- The thigh of a walking robot: it holds the hip servo and the knee servo at a fixed distance and angle.
- Datum: hip shaft, running sideways; y rearward, z up, in mm.
- Hip servo: tail straight down. Knee servo: shaft at y = 20.8, z = -55, with its tail pointing up and 66 degrees forward.
- Each case is 40 across between its side faces and 20.1 thick, and its tail ends 29.8 from the shaft. Both side faces have holes for M2 tapping screws, 27 from the shaft on the centre line, and 20 from it at 7 to either side.
- Neighbouring brackets swing past 26.7 from the middle plane.
- Either servo may stall at 1.67 N m.
- The rear should stay open for plugs and leads.
- One design for left and right thighs; 2,000 a year.

Both servos have their side faces in the same two planes, so a channel open to the rear can hold them. I make it of 1.21 mm 5052-H32 aluminium with two bends. The sides stand 40.3 mm apart, and even with screw heads they stay within about 23 mm of the middle plane, clear of the swinging brackets.

The front web gives both servos a stop: the hip servo's flank lies along it, and the knee servo's rounded corner touches it.

Each side has three screws for the hip servo and two for the knee. At a stall the two knee screws, 9.9 mm apart, see 1,670 / (2 x 9.9) = 84 N each. On 2 mm of screw and 1.21 mm of sheet that is 35 MPa. The holes are only 2.1 mm, so the screws bear like dowels and the case can hardly shift. Left and right halves mirror each other, so one piece fits both legs.

CAD program (build123d, mm):

```python
"""Thigh guard. Joins the hip pitch servo to the knee servo; origin on the hip pitch axis."""

from math import cos, radians, sin
from build123d import *

SHEET = 1.52
THIN = 1.21
SPARE_HOLE = 1.8
M2_CLOSE = 2.1  # drilled in a jig, 2.04 when painted: these screws hold a servo's case like dowels, not by friction
SERVO_W = 20.09
FACE = 20
MOUNT_X, BOLT_R = 20, 7
CASE_CLEAR = 0.15  # on each side, between a case and the bracket that wraps it; the case's chamfers lead it in
CASE_WALL = FACE + CASE_CLEAR
MOUNT = {"tail": (MOUNT_X + BOLT_R, 0), "+": (MOUNT_X, BOLT_R), "-": (MOUNT_X, -BOLT_R), "nose": (MOUNT_X - BOLT_R, 0),
         "tail+": (MOUNT_X + BOLT_R, BOLT_R), "tail-": (MOUNT_X + BOLT_R, -BOLT_R), "nose+": (MOUNT_X - BOLT_R, BOLT_R), "nose-": (MOUNT_X - BOLT_R, -BOLT_R)}
THREE_SCREWS, TAIL_CORNERS = [MOUNT[k] for k in ("tail", "+", "-")], [MOUNT[k] for k in ("tail+", "tail-")]
KNEE_BACK, KNEE_DOWN, KNEE_TILT = 20.8, 55, 66  # the knee servo's corner seats on the guard's web, as does the hip servo's flank
GUARD_TOP, GUARD_END, GUARD_HEEL = 17, 54, 47
GUARD_WEB = SERVO_W / 2 + 0.05


def outline(points):
    """A face through corners (x, y) or (x, y, radius)."""
    with BuildSketch() as sketch:
        Polygon(*[p[:2] for p in points], align=None)
        for x, y, radius in (p for p in points if len(p) == 3):
            fillet(sketch.vertices().sort_by_distance((x, y, 0))[0], radius)
    return sketch.sketch


def bend(wall, start, end, angle=90, t=SHEET):
    """Adds a bend to the left of a wall's edge, toward the wall's +z if positive, and gives the plane of the flange."""
    root = wall.from_local_coords(start)
    edge = wall.from_local_coords(end) - root
    along, up = edge.normalized(), wall.z_dir
    centre = root + up * (2 * t if angle > 0 else -t)
    section = Face(Wire.make_polygon([root, root + edge, root + edge + up * t, root + up * t]))
    revolve(section, Axis(centre, along if angle > 0 else -along), abs(angle))
    turn = Axis((0, 0, 0), along)
    return Plane(centre + (root - centre).rotate(turn, angle), x_dir=along, z_dir=up.rotate(turn, angle))


def on_knee_servo(x, y):
    """A point of the knee servo's face as (y, z) of the thigh."""
    tilt = radians(KNEE_TILT)
    return KNEE_BACK - x * sin(tilt) + y * cos(tilt), -KNEE_DOWN + x * cos(tilt) + y * sin(tilt)


GUARD_SCREWS = [(y, -x) for x, y in THREE_SCREWS] + [on_knee_servo(*MOUNT[k]) for k in ("tail", "+")]
GUARD_SPARES = [(y, -x) for x, y in TAIL_CORNERS] + [on_knee_servo(*at) for at in TAIL_CORNERS]

web, edge, root = Plane.XZ.offset(GUARD_WEB), CASE_WALL - THIN, THIN - GUARD_WEB
with BuildPart() as guard:
    with BuildSketch(web):
        add(outline([(0, -GUARD_TOP), (0, -GUARD_END), (edge, -GUARD_END), (edge, -GUARD_TOP)]))
    extrude(amount=THIN)
    bend(web, (edge, -GUARD_TOP), (edge, -GUARD_END), -90, THIN)
    with BuildSketch(Plane.YZ.offset(CASE_WALL)):
        add(outline([(root, -GUARD_TOP), (root, -GUARD_END), (SERVO_W / 2, -GUARD_HEEL, 2), (SERVO_W / 2, -GUARD_TOP, 1.5)]))
        with Locations(GUARD_SCREWS):
            Circle(M2_CLOSE / 2, mode=Mode.SUBTRACT)
        with Locations(GUARD_SPARES):
            Circle(SPARE_HOLE / 2, mode=Mode.SUBTRACT)
    extrude(amount=THIN)
    mirror(about=Plane.YZ)

result = guard.part
```
